Please design the soft actuator that forms the middle of a small pipe crawler. It pushes one end of the robot along the pipe, springs back, and bends with the pipe.

Take the axis as datum. Each end enters a rigid cap: a 6.1 mm socket, 0.5 mm deep, with a shoulder round a 5.3 mm well. A 5 mm silver contact sits on each end face, live at one end and earthed at the other. Each cap extends 2.8 mm beyond its shoulder, and the whole unit may be up to 28 mm long.

At 1,000 V it must push more than 70 mN, the robot's weight plus drag, and still move. The supply to this section is limited to 1,200 V. The pipe bends it by 23 degrees. It works in dry room air. We need 40 a year.

A soft roll can be motor, return spring and bending joint in one. I use very soft silicone in ten 0.05 mm layers with electrodes between them, laid up through a mask, cut to a strip and wound on a 1 mm pin.

Nine half turns come to 6.08 mm across, which the 6.1 mm socket pilots. A tenth would make 6.59 mm and not enter. Eight would shorten the strip and leave about 75 mN at 1,000 V, hardly more than the load.

With nine, eight working layers give 14.3 kPa / 2 × 0.4 × 48.8 × 18.8 / 20 = 0.131 N at 1,200 V, and 91 mN at 1,000 V. Each electrode comes out at one end face and stops 0.6 mm short of the other edges.

Stroke grows with length, so 20 mm uses most of the room: the unit comes to 25.6 mm. The roll is wound straight, and the pipe does the bending.

The part in CadQuery (millimetres):

```python
"""Body roll."""

import cadquery as cq

LAYERS, LAYER_T = 10, 0.05
SHEET_T = LAYERS * LAYER_T
WIND_PIN_D, TURN_GAP = 1, 0.01
WIND_STEP = (SHEET_T + TURN_GAP) / 2
BODY_ROLL_L, BODY_HALF_TURNS = 20, 9  # which make it 6 across


def turn_radii(half_turns):
    """Inside each half turn of a roll, from the outermost in to the winding pin."""
    return [WIND_PIN_D / 2 + k * WIND_STEP for k in reversed(range(half_turns))]


def half_turn(k, radius):
    """The half turns lie about two centres in turn; the first is the upper one, on the roll's axis."""
    x = -WIND_STEP * (k % 2)
    r = -radius if k % 2 else radius
    return (x + r, 0), (x, r), (x - r, 0)  # start, middle, end


def winding(half_turns):
    """The strip's edge as wound. Its outer end leaves a seam along the roll."""
    inside, outside = ([half_turn(k, r + depth) for k, r in enumerate(turn_radii(half_turns))] for depth in (0, SHEET_T))
    section = cq.Workplane("XY").moveTo(*inside[0][0])
    for _, middle, end in inside:
        section = section.threePointArc(middle, end)
    section = section.lineTo(*outside[-1][2])
    for start, middle, _ in reversed(outside):
        section = section.threePointArc(middle, start)
    return section.close()


roll = winding(BODY_HALF_TURNS).extrude(BODY_ROLL_L).translate((0, 0, -BODY_ROLL_L / 2))

result = roll
```
